- Holds the ends of two cable chains on a moving carriage: one comes from the front, over a beam; the other serves a mast behind.
- Datum: the left of two M5 threads in the carriage plate's front face. The second is 64 mm to the right. The plate's top edge is 11 mm above both, and the plate is 20 mm thick.
- Front chain: its end link lies against a level face 82.9 mm up, from below. Two M5 screws, 9 mm to the right, 140.5 and 201.5 mm in front of the plate's face.
- Rear chain: its end link lies against an upright face 87.9 mm to the right, on that face's left side. Two M4 screws, 64 mm up, 76 and 142 mm behind the plate's face.
- Each chain pulls with up to 60 N in any direction.
- 60 a year.

The two chain ends need faces at right angles, one in front of the plate and one behind. One sheet, bent twice, gives both and keeps them in place relative to each other.

I use 5 mm S235. The front arm is the longer lever: 60 N x 171 mm over an 80 mm wide strip is 10 260 / 333 = 31 MPa. The wing is shorter but only 48 mm wide: 60 N x 109 mm is 6 540 / 200 = 33 MPa. The arm itself bends about 0.6 mm, and the 74 mm of upright that stands free above the plate adds about 0.7 mm, so the chain's end moves about 1.3 mm. A 2 mm sheet would let it move about 20 mm, and its threads would be too short. At 5 mm the chain screws thread straight into the sheet, M5 in the arm and M4 in the wing.

The upright is 91 mm wide at its foot, where it screws to the plate through two 5.5 mm holes. The arm is 80 mm wide and reaches 226 mm forward. The wing is 48 mm high, and its lower edge is 15 mm above the plate, so it passes back over the top edge. Laser cutting comes first, then both bends, then drilling and tapping.

CAD program (build123d, mm):

```python
"""Chain bracket. An upright on the carriage plate, an arm over the beam for the travel (front) chain and a wing for the lift (rear) chain.

The origin is the upright's lower left corner, on the plate's front face; x runs right, y up and z forward.
The brief's datum, the left M5 thread, is at x = 13, y = 11."""

import math
from build123d import *

TUBE = 180
FOOT_T = 20
COLUMN_L = 3000
HEAD = 200
POST_L = 180
JOINT_T = 12
HEAD_Z = FOOT_T + COLUMN_L + HEAD / 2
POST_Z = HEAD_Z + HEAD / 2
SEAT_Z = POST_Z + POST_L  # height of the beam's seat above the floor
BEAM_Z = SEAT_Z + 2 * JOINT_T + TUBE / 2
BEAM_TOP, BEAM_BACK = BEAM_Z + TUBE / 2, TUBE / 2
RAIL_25 = dict(wide=23, high=22, waist=16.6, hole=7, head=11, sink=9, top=40, gap=5.5, block=48, long=84, steel=58, holes=(35, 35), m=6, deep=8)  # ISO 12090 size 25
RAIL_20 = dict(wide=20, high=17.5, waist=14.6, hole=6, head=9.5, sink=8.5, top=30, gap=4.6, block=44, long=77.5, steel=50.5, holes=(36, 32), m=5, deep=6)  # ISO 12090 size 20
PAD_T = 12
MAST_X = 4120
LANE = 3
PLATE_T = 20
PLATE_Y = BEAM_BACK + PAD_T + RAIL_25["top"] - LANE  # its front face
PLATE_BACK = PLATE_Y + PLATE_T
MAST = 100
MAST_Y = PLATE_BACK - LANE + RAIL_20["top"] + PAD_T + MAST / 2
LINK = 46
LINK_BASE = 18.5
TRAVEL_CHAIN = dict(inner=77, screws=61, m=5, before=41, links=53, fixed=41, x=2690, y=-32)  # links before the bend, in all, and in the fixed part
LIFT_CHAIN = dict(inner=38, screws=66, m=4, before=12, links=35, fixed=34, z=3750)
LINK_BEND = 36
LOOP_LINKS = 5
LOOP_H = LINK / math.sin(math.radians(LINK_BEND / 2))
TRAY_T = 2
CHAIN_LOW = BEAM_TOP + TRAY_T + LINK_BASE
CHAIN_HIGH = CHAIN_LOW + LOOP_H
TRAVEL_END_X = TRAVEL_CHAIN["x"] + LINK * (2 * TRAVEL_CHAIN["before"] + LOOP_LINKS - TRAVEL_CHAIN["links"] + 0.5) - MAST_X  # middle of the moving end link
LIFT_CHAIN_X = MAST / 2 + LINK_BASE + LOOP_H
ARM_T, ARM_LEFT, ARM_W, ARM_LOW, ARM_REACH, ARM_SCREWS = 5, 135, 80, 3698, 226, [(148, 3709), (212, 3709)]  # chain bracket
WING_LOW, WING_HIGH, WING_REACH = 3735, 3783, 155
UP = (0, 0, 1)
DOWN = (0, 0, -1)
RIGHT = (1, 0, 0)
BACK = (0, 1, 0)
LOW = (Align.CENTER, Align.CENTER, Align.MIN)
CLEARANCE = {4: 4.5, 5: 5.5, 6: 6.6, 8: 9, 12: 13.5, 16: 17.5, 20: 22}  # ISO 273


def place(at, z=UP, x=None):
    return Plane(origin=at, x_dir=x, z_dir=z).location


def row(count, pitch, middle=0):
    return [middle + (k - (count - 1) / 2) * pitch for k in range(count)]


def link_screws(chain):
    return row(2, chain["screws"])


def local(points, origin):
    return [(x - origin[0], y - origin[1]) for x, y in points]


ARM_ORIGIN = (ARM_LEFT, ARM_LOW)


def bores(points, d, depth, way=DOWN):
    with Locations(*[place(p, way) for p in points]):
        Cylinder(d / 2, depth, align=LOW, mode=Mode.SUBTRACT)


def circles(points, d):
    with Locations(*points):
        Circle(d / 2, mode=Mode.SUBTRACT)


def outline(*points):
    """A polygon, whichever way round its corners are given."""
    area = sum(a[0] * b[1] - b[0] * a[1] for a, b in zip(points, points[1:] + points[:1]))
    Polygon(*(points if area > 0 else points[::-1]), align=None)


def bent_flange(start, out, up, width, reach, t):
    """A right-angle bend of radius t that leaves a sheet's far face at start, and its leg up to reach."""
    with BuildPart() as flange:
        with BuildSketch(Plane(origin=start, x_dir=out, z_dir=Vector(out).cross(Vector(up)))):
            with BuildLine():
                RadiusArc((0, 0), (2 * t, 2 * t), -2 * t)
                Polyline((2 * t, 2 * t), (2 * t, reach), (t, reach), (t, 2 * t))
                RadiusArc((t, 2 * t), (0, t), t)
                Line((0, t), (0, 0))
            make_face()
        extrude(amount=width / 2, both=True)
    return flange.part


ARM_BEND = CHAIN_HIGH + LINK_BASE - ARM_T - ARM_LOW  # where the bends leave the chain bracket's upright
WING_BEND = LIFT_CHAIN_X + LINK_BASE - ARM_T - ARM_LEFT
ARM_HOLES = [(TRAVEL_END_X - ARM_LEFT, PLATE_Y - TRAVEL_CHAIN["y"] - y) for y in link_screws(TRAVEL_CHAIN)]  # across, and out from the plate
WING_HOLES = [(LIFT_CHAIN["z"] + LINK / 2 - ARM_LOW, MAST_Y + y - PLATE_Y) for y in link_screws(LIFT_CHAIN)]

low, high = WING_LOW - ARM_LOW, WING_HIGH - ARM_LOW
with BuildPart() as bracket:
    with BuildSketch():
        outline((0, 0), (WING_BEND - ARM_T, 0), (WING_BEND - ARM_T, low), (WING_BEND, low), (WING_BEND, high), (ARM_W, high), (ARM_W, ARM_BEND), (0, ARM_BEND))
        circles(local(ARM_SCREWS, ARM_ORIGIN), CLEARANCE[5])
    extrude(amount=ARM_T)
    add(bent_flange((ARM_W / 2, ARM_BEND, 0), BACK, UP, ARM_W, ARM_REACH, ARM_T))
    add(bent_flange((WING_BEND, (low + high) / 2, ARM_T), RIGHT, DOWN, high - low, WING_REACH + ARM_T, ARM_T))
    bores([(x, ARM_BEND + ARM_T, z) for x, z in ARM_HOLES], TRAVEL_CHAIN["m"], ARM_T, BACK)
    bores([(WING_BEND + ARM_T, y, -z) for y, z in WING_HOLES], LIFT_CHAIN["m"], ARM_T, RIGHT)

result = bracket.part
```
